A robot's sliding carriage tows a cable chain that loops above it. The post reaches up from the carriage to the chain's moving end. Datum: the carriage plate's outer face, top edge and front edge; y backward, z up.

- Carriage plate: 20 mm thick, with M6 threads at y 15 and 48, z −28.
- Chain: 55 mm wide, centred 55.5 mm behind the outer face. Its end link's top lies at z = 176, with two M4 screws at y 24, 30 mm apart across the chain.
- Motor leads leave the chain and cross the plate's plane near y 100, up to z 110.
- Cables are tied to the post at two heights.
- Against the carriage's front edge stands a plate 25 mm thick, level with the top edge, that juts out past the outer face. Another chain's foot lies on the top edge from y 65 to 97 and juts out too. The post must clear both.
- It stands free: it must take a 200 N push at the top without bending for good.

The push at the top decides the material. Pushed inward, the post bends over the carriage's edge. From the chain's level to there is 178 mm, so 200 N makes 35.6 N m. The post is 58 mm wide there. In 4 mm sheet the section modulus is 58 × 4²/6 = 155 mm³ and the stress 230 MPa. Pushed outward, it bends at the screws, 28 mm lower, with 41.2 N m. Their two 6.6 mm holes leave 44.8 mm of width, so the section modulus is 119 mm³ and the stress 345 MPa. S235 would bend for good; S355 holds, with only 3% in hand.

The post is one laser-cut blank with one bend, 8 mm inside radius. The upright is screwed to the carriage's outer face. At the top it turns in over the chain as a shelf, whose underside meets the end link at z = 176. Sheet of 4 mm takes the chain's M4 threads directly.

Between the foot and the shelf the upright narrows to a 56 mm neck. The wide upper part begins at z = 140, so the motor leads pass out below it. Two M4 threads, at z 70 and 160, take the tie mounts.

CAD program (CadQuery, mm):

```python
"""Chain post. Tows the kick chain and holds its cables."""

import math
import cadquery as cq

STAY_T = 4
STAY_R = 8
GUIDE_TOP = 28
ROOT_T = 20
KICK_X = 660
KICK_H = 200
KICK_Y1 = 5
RECESS = 25
SADDLE_X = KICK_X - RECESS + GUIDE_TOP
SADDLE_Y0 = -593
SADDLE_T = 20
POST_OUTLINE = ((3, -45), (61, -45), (61, 20), (37, 55), (37, 140), (123, 140), (123, 184), (43, 184), (43, 200), (-45, 200), (-45, 141), (-19, 115), (-19, 3), (3, 3))
POST_OUT, POST_SCREW_Y, POST_SCREW_Z = 88, (15, 48), -28
POST_TIES = ((29, 70), (40, 160))
CHAIN_PITCH, CHAIN_HIGH, CHAIN_M, CHAIN_BOLT = 36.5, 35, 4, 15
KICK_CHAIN_X = 627.5
POST_SCREW_CLEAR = 6.6
TIE_M = 4

# The chain bends round half a twelve-sided polygon, from corner to corner.
CHAIN_RISE = CHAIN_PITCH / math.sin(math.radians(15))
# 24 links run out before the bend; the middle of the end link is 7.5 links back.
CHAIN_RUN = (24 - 7.5) * CHAIN_PITCH
SADDLE_FACE = SADDLE_X + SADDLE_T
CHAIN_END_X = KICK_CHAIN_X - SADDLE_FACE
CHAIN_END_Y = KICK_Y1 + (ROOT_T + CHAIN_PITCH) / 2 - CHAIN_RUN - SADDLE_Y0

top = CHAIN_RISE + CHAIN_HIGH + STAY_T
bend = STAY_R + STAY_T  # outer radius of the bent sheet

# The bent sheet
sheet = (
    cq.Workplane("XZ", origin=(0, KICK_H, 0))
    .moveTo(STAY_T, -KICK_H)
    .lineTo(STAY_T, top - bend)
    .tangentArcPoint((-bend, bend))
    .lineTo(STAY_T - POST_OUT, top)
    .lineTo(STAY_T - POST_OUT, top - STAY_T)
    .lineTo(-STAY_R, top - STAY_T)
    .tangentArcPoint((STAY_R, -STAY_R))
    .lineTo(0, -KICK_H)
    .close()
    .extrude(2 * KICK_H)
)

# Its outline, seen along x
blank = (
    cq.Workplane("YZ", origin=(-POST_OUT, 0, 0))
    .polyline(POST_OUTLINE)
    .close()
    .extrude(2 * POST_OUT)
    .edges("|X")
    .fillet(3)
)

post_screws = (
    cq.Workplane("YZ")
    .pushPoints([(y, POST_SCREW_Z) for y in POST_SCREW_Y])
    .circle(POST_SCREW_CLEAR / 2)
    .extrude(STAY_T)
)
chain_threads = (
    cq.Workplane("XY", origin=(CHAIN_END_X, CHAIN_END_Y, top - STAY_T))
    .pushPoints([(-CHAIN_BOLT, 0), (CHAIN_BOLT, 0)])
    .circle(CHAIN_M / 2)
    .extrude(STAY_T)
)
tie_threads = cq.Workplane("YZ").pushPoints(POST_TIES).circle(TIE_M / 2).extrude(STAY_T)

post = sheet.intersect(blank).cut(post_screws).cut(chain_threads).cut(tie_threads)

result = post
```
